Design an open box for four AA cells in series, on the flat chassis of a robot car. Origin midway between its two M3 chassis holes, which are at y ±15; x points to the rear, in mm.

Cells are 13.7 to 14.5 across and up to 50.5 long. They lie along x and alternate. They must stay in when the car is turned over, yet come out by hand after each session.

Contacts are 0.3 sheet, 9 high, on the end walls. Eyelets 2 across hold them, 15.7 apart, with heads 0.9 high at the plus ends. Minus springs are 4.5 long when fitted and push with 6 N.

Clips for the motor leads reach in to y ±32.9. Metal posts, 5.8 across, stand at x −34.5 and +37.5, y ±25; live eyelets must not touch them. A circuit board's parts begin 26 above the chassis; the board is unscrewed and tipped back to change the cells. A mould, if you use one, may have two slides. 5,000 a year.

Cells go in and out after every session, so the clips must bend many times. Polypropylene does that, and the clips can be moulded with the box.

Inside length is the sum of what lies in it: 2 × 0.3 + 4.5 + 50.3 + 0.9 = 56.3 mm. That suits a 50.3 mm cell, and the spring gives way for a longer one. With 1.3 mm walls the box is about 59 by 64.5 mm. It clears the lead clips, and its eyelets stand 1.8 mm off the front posts.

Thin dividers separate the cells. Barbs on them narrow each mouth to about 13 mm, so even a 13.7 mm cell snaps in and stays. Lips on the side walls help hold the outer cells. Openings through the floor let the mould form the undersides of both.

The side walls dip in the middle for fingers. Beside each plus contact a sloping rib pushes the cell back on its spring as it goes in.

Countersunk screws sit between cells, flush with the floor. The eyelet holes in the end walls need the mould's two slides.

CAD program (CadQuery, mm):

```python
"""Battery holder."""

import math
import cadquery as cq

DRAFT = 0.7  # degrees, on the moulded walls
SLIP = 0.2
CELL_D, CELL_L, CELL_PITCH, CELL_Z = 14.3, 50.3, 15.7, 12
HOLDER_W, HOLDER_H, HOLDER_WALL = 64.5, 19, 1.3
HOLDER_SIDE_H, HOLDER_SCOOP = 14, (26, 4.6)
HOLDER_SCREW_Y, DIVIDER_L, DIVIDER_T, DIVIDER_TOP = 15, 20, 1.1, 14.5
BARB_L, BARB_WINDOW, BARB_Z = 10, 5.8, (14.9, 16.2, 18.8)  # foot, crest and tip
BARB_REACH = (1.9, 1.4, 1.4, 1.9)  # over each cell: all four mouths are about 13 wide, against 13.7 of the thinnest cell
LIP_X, LIP_L, LIP_REACH, LIP_Z = 21.5, 6, 0.45, (12.6, 13.7)  # on the side walls, opposite the outer barbs; foot and crest
RAMP_W, RAMP_REACH, RAMP_Z, RAMP_ANGLE = 1.4, 1.6, 15, 23  # beside each plus contact, it leads the cell's shoulder in
CONTACT_T = 0.3
CONTACT_END = 4.5
RIVET_HOLE = 2.1
RIVET_HEAD = (5, 0.9)
SPRING_L = 4.5
HOLDER_IN = 2 * CONTACT_T + SPRING_L + CELL_L + RIVET_HEAD[1]
HOLDER_FLOOR = CELL_Z - CELL_D / 2
TAPER = math.tan(math.radians(DRAFT))


def turned(*profile):
    """A solid of revolution about z from (radius, z) corners."""
    return cq.Workplane("XZ").polyline(profile).close().revolve(360, (0, 0, 0), (0, 1, 0))


def post(d, root, tip):
    """A drafted round boss or core pin about z, d across at its root."""
    return turned((0, root), (d / 2, root), (d / 2 - TAPER * abs(tip - root), tip), (0, tip))


CELL_YS = [(k - 1.5) * CELL_PITCH for k in range(4)]
PLUS_ENDS = (1, -1, 1, -1)  # of each cell: at the front (-1) or rear (1) wall
SIDE_Y = HOLDER_W / 2 - HOLDER_WALL


def dividers():
    return cq.Workplane("XY").rarray(HOLDER_IN / 2, CELL_PITCH, 2, 3)


def barb_window():
    """The room under a divider's barbs, open through the floor."""
    return (
        cq.Workplane("YZ")
        .polyline([(-BARB_WINDOW / 2, 0), (BARB_WINDOW / 2, 0), (BARB_WINDOW / 2 - 0.7, BARB_Z[1]), (0.7 - BARB_WINDOW / 2, BARB_Z[1])])
        .close()
        .extrude(BARB_L / 2, both=True)
    )


def barb(left, right):
    """The cells on either side snap in under it; it has room to bend over the other one."""
    foot, crest, tip = BARB_Z
    half = lambda reach: [(DIVIDER_T / 2 - 0.1, HOLDER_FLOOR - HOLDER_WALL), (DIVIDER_T / 2, foot), (reach, crest), (DIVIDER_T / 2 - 0.1, tip)]
    return (
        cq.Workplane("YZ")
        .polyline(half(right) + [(-y, z) for y, z in half(left)[::-1]])
        .close()
        .extrude(BARB_L / 2, both=True)
    )


def lips():
    """On the side walls' inner faces; y points outwards."""
    return cq.Workplane("XY").pushPoints(
        [
            cq.Location((0, 0, 0), (0, 0, 1), turn) * cq.Location((x, SIDE_Y, 0))
            for turn in (0, 180)
            for x in (-LIP_X, LIP_X)
        ]
    )


def lip():
    return (
        cq.Workplane("YZ")
        .polyline([(-LIP_REACH, HOLDER_FLOOR), (0.3, HOLDER_FLOOR), (0.3, HOLDER_SIDE_H), (0.15 - LIP_REACH, HOLDER_SIDE_H), (-LIP_REACH, LIP_Z[1])])
        .close()
        .extrude(LIP_L / 2, both=True)
    )


def lip_window():
    """The room under a lip, open through the floor."""
    foot, crest = LIP_Z
    return (
        cq.Workplane("YZ")
        .polyline([(-2.2, 0), (TAPER * foot, 0), (0, foot), (-LIP_REACH, crest), (-1.6, crest)])
        .close()
        .extrude(LIP_L / 2, both=True)
    )


def ramp():
    """On an end wall, x pointing into the holder: it presses the cell back on its spring until the nub is over the contact."""
    rib_l = RAMP_REACH + HOLDER_WALL / 2
    front = RAMP_REACH + TAPER * (RAMP_Z - HOLDER_FLOOR)
    slope = math.tan(math.radians(RAMP_ANGLE))
    above = (
        cq.Workplane("XZ")
        .polyline([(RAMP_REACH + slope, RAMP_Z - 1), (RAMP_REACH + slope, RAMP_Z + 5), (RAMP_REACH - 5 * slope, RAMP_Z + 5)])
        .close()
        .extrude(RAMP_W, both=True)
    )
    return (
        cq.Workplane("XY", origin=(0, 0, HOLDER_FLOOR))
        .center(front - rib_l / 2, 0)
        .rect(rib_l, RAMP_W)
        .extrude(HOLDER_H - HOLDER_FLOOR, taper=DRAFT)
        .cut(above)
    )


length, inner_w = HOLDER_IN + 2 * HOLDER_WALL, 2 * SIDE_Y
under, lean = HOLDER_FLOOR - HOLDER_WALL, 2 * TAPER * (CELL_Z - HOLDER_FLOOR)

outline = cq.Sketch().rect(length + 2 * TAPER * CELL_Z, HOLDER_W + 0.2).vertices().fillet(1.2)
holder = cq.Workplane("XY").placeSketch(outline).extrude(HOLDER_H, taper=DRAFT)

spread = 2 * TAPER * HOLDER_H
room = (
    cq.Workplane("XY", origin=(0, 0, HOLDER_FLOOR))
    .rect(HOLDER_IN - lean, inner_w - lean)
    .workplane(offset=HOLDER_H)
    .rect(HOLDER_IN - lean + spread, inner_w - lean + spread)
    .loft(ruled=True)
)
hollow = cq.Workplane("XY").rect(HOLDER_IN, inner_w).extrude(under, taper=DRAFT)
holder = holder.cut(room).cut(hollow)

end, (scoop, dip) = HOLDER_IN / 2 - 0.5, HOLDER_SCOOP
half = [(end, HOLDER_H + 1), (end - 2, HOLDER_SIDE_H), (scoop / 2 + dip, HOLDER_SIDE_H), (scoop / 2, HOLDER_SIDE_H - dip)]
holder = holder.cut(
    cq.Workplane("XZ")
    .polyline(half + [(-x, z) for x, z in half[::-1]])
    .close()
    .extrude(HOLDER_W, both=True)
)

divider = (
    cq.Workplane("XY", origin=(0, 0, HOLDER_FLOOR))
    .rect(DIVIDER_L, DIVIDER_T)
    .extrude(DIVIDER_TOP - HOLDER_FLOOR, taper=DRAFT)
)
holder = holder.union(dividers().eachpoint(divider)).cut(dividers().eachpoint(barb_window()))
for y, left, right in zip(CELL_YS, BARB_REACH, BARB_REACH[1:]):
    for x in (-HOLDER_IN / 4, HOLDER_IN / 4):
        holder = holder.union(barb(left, right).translate((x, y + CELL_PITCH / 2, 0)))

holder = holder.union(lips().eachpoint(lip())).cut(lips().eachpoint(lip_window()))

for end, y in zip(PLUS_ENDS, CELL_YS):
    holder = holder.union(
        ramp()
        .rotate((0, 0, 0), (0, 0, 1), 90 + 90 * end)
        .translate((end * HOLDER_IN / 2, y + CONTACT_END + SLIP + RAMP_W / 2, 0))
    )

screw = turned((0, 0), (1.6, 0), (1.6, HOLDER_FLOOR - 1.76), (3.36, HOLDER_FLOOR), (0, HOLDER_FLOOR))  # ISO 10642 M3
for y in (-HOLDER_SCREW_Y, HOLDER_SCREW_Y):
    holder = holder.union(post(8, under + 0.5, 0).translate((0, y, 0))).cut(screw.translate((0, y, 0)))

holder = holder.cut(
    cq.Workplane("YZ")
    .pushPoints([(y, CELL_Z) for y in CELL_YS])
    .circle(RIVET_HOLE / 2)
    .extrude(length, both=True)
)

result = holder
```
